On a punch press, a solenoid above a trip lever starts the stroke. A link is needed between the solenoid's plunger and the pin at the lever's end.

Measured from the lever pin's axis at rest:
- The lever pin is 12 mm in diameter. It rises 12 mm and moves 1 mm toward the front on the way, as the lever swings
- Beside the lever's clevis, 5 mm of the pin's length is free
- The plunger's cross hole, 6 mm, lies 100 mm straight above
- The plunger is 20 mm round and moves only vertically. Its fork is 4.2 mm wide and 22 mm deep, with a flat floor 13 mm above the cross hole. Even when pulled up, this floor stays 7.7 mm below the solenoid
- The solenoid pulls with 200 N, up to 30 times a minute all shift
- A treadle can lift the same pin, and the link must then follow
- Oily, dusty hall
- Yearly need: 60

A flat strap does this job: 4 mm of S235, laser cut, with its plunger hole reamed to 6 mm, then painted. The thickness suits both neighbours, as it enters the 4.2 mm fork and leaves 1 mm of play in the 5 mm beside the clevis. The fork spares only 0.2 mm, though: 4 mm sheet can come that much over size, and paint adds about 0.1 mm over both faces. So the sheet must measure 4.1 mm at most, and the top 25 mm and both holes stay free of paint.

The top end is cut square and lies on the fork's floor, so the strap stays in line with the plunger and can't swing with the lever. The lever's pin, however, moves 1 mm forward on its arc. I therefore make the lower hole a slot, 12.2 mm high and 14.2 mm long, with most of its extra length toward the front. A round hole would drag the plunger sideways in its bore.

The strap tapers from 24 mm at the foot to the plunger's 20 mm at the top. Beside the slot 9.4 mm of width is left, so the stress is 200 N / (9.4 x 4 mm) = 5.3 N/mm². Strength decides nothing here; the fits do.

The model, in CadQuery:

```python
"""Solenoid strap."""

import cadquery as cq

LEVER_PLAY = 0.2
LINK_PIN_D = 12
STRAP_T = 4
STRAP_L = 100
STRAP_W = (24, 20)
STRAP_SLOT = (-1.5, 0.5)
PLUNGER_PIN = (6, 20)
PLUNGER_FORK = 13

foot, top = (w / 2 for w in STRAP_W)
slot_w = LINK_PIN_D + LEVER_PLAY

result = (
    cq.Workplane("XY")
    .polyline([
        (-foot, -foot),
        (foot, -foot),
        (top, STRAP_L + PLUNGER_FORK),
        (-top, STRAP_L + PLUNGER_FORK),
    ])
    .close()
    .extrude(STRAP_T / 2, both=True)
    .edges("|Z")
    .edges("<Y")
    .fillet(10)
    .moveTo(sum(STRAP_SLOT) / 2, 0)
    .slot2D(STRAP_SLOT[1] - STRAP_SLOT[0] + slot_w, slot_w)
    .cutThruAll()
    .moveTo(0, STRAP_L)
    .circle(PLUNGER_PIN[0] / 2)
    .cutThruAll()
)
```
